- Holds an inductive switch beside a moving flag or screw head, at three places on a palletizer.
- Datum: the flat steel face that the part is fixed to, and the line where the switch crosses the part.
- Switch: M12x1 threaded barrel, 50 mm long, parallel to the face and 24 mm above it. Two thin nuts, 18 mm across flats, hold it and set its gap.
- Gap to the target: 2 mm, of a 4 mm range.
- Face: two M4 threads, 22 mm along the barrel from that line and 9 mm to either side of it.
- A key must reach the M4 screws with the switch in place.
- Load: a 28 g switch and its lead, shaken by the lift.
- 180 a year.

A small angle does this: one leg for the switch, one foot for the screws. It is laser-cut with all its holes from 3 mm S235 sheet, bent once and zinc plated. The same piece serves all three places.

The foot is 32 x 32 mm and the leg 36 mm high. The barrel's 12.5 mm hole sits 24 mm up, which keeps the nuts' corners more than 10 mm above the foot and clear of the 3.2 mm bend radius.

Two 4.5 mm holes at ±9 mm straddle the barrel. A 2.5 mm key then passes beside it with 1.5 mm to spare, so the bracket comes off with its switch still set.

There are no slots, because the threaded barrel and its nuts already adjust the 2 mm gap. The 28 g load does not decide the thickness; a stiff leg keeps the gap steady while the lift runs.

The part in CadQuery (millimetres):

```python
"""Sensor bracket."""

import cadquery as cq

SENSOR_ANGLE = dict(foot=32, leg=36, width=32, t=3.04, r=3.2)
SENSOR_UP = 24
CLEAR = {3: 3.4, 4: 4.5, 5: 5.5, 6: 6.6, 8: 9, 10: 11, 12: 13.5, 16: 17.5}


def angle(foot, leg, width, t, r):
    """A bent angle: the foot lies on z = 0 along +x, the leg stands at x = 0."""
    return (
        cq.Workplane("XZ")
        .polyline([(0, 0), (foot, 0), (foot, t), (t, t), (t, leg), (0, leg)])
        .close()
        .extrude(width / 2, both=True)
        .edges("|Y")
        .edges(cq.selectors.NearestToPointSelector((0, 0, 0)))
        .fillet(r + t)
        .edges("|Y")
        .edges(cq.selectors.NearestToPointSelector((t, 0, t)))
        .fillet(r)
    )


SENSOR_SCREWS = [(22, -9), (22, 9)]

screw_holes = (
    cq.Workplane("XY")
    .pushPoints(SENSOR_SCREWS)
    .circle(CLEAR[4] / 2)
    .extrude(SENSOR_ANGLE["t"])
)
sensor_hole = (
    cq.Workplane("YZ")
    .center(0, SENSOR_UP)
    .circle(12.5 / 2)
    .extrude(SENSOR_ANGLE["t"])
)

bracket = angle(**SENSOR_ANGLE).cut(screw_holes).cut(sensor_hole)

result = bracket
```
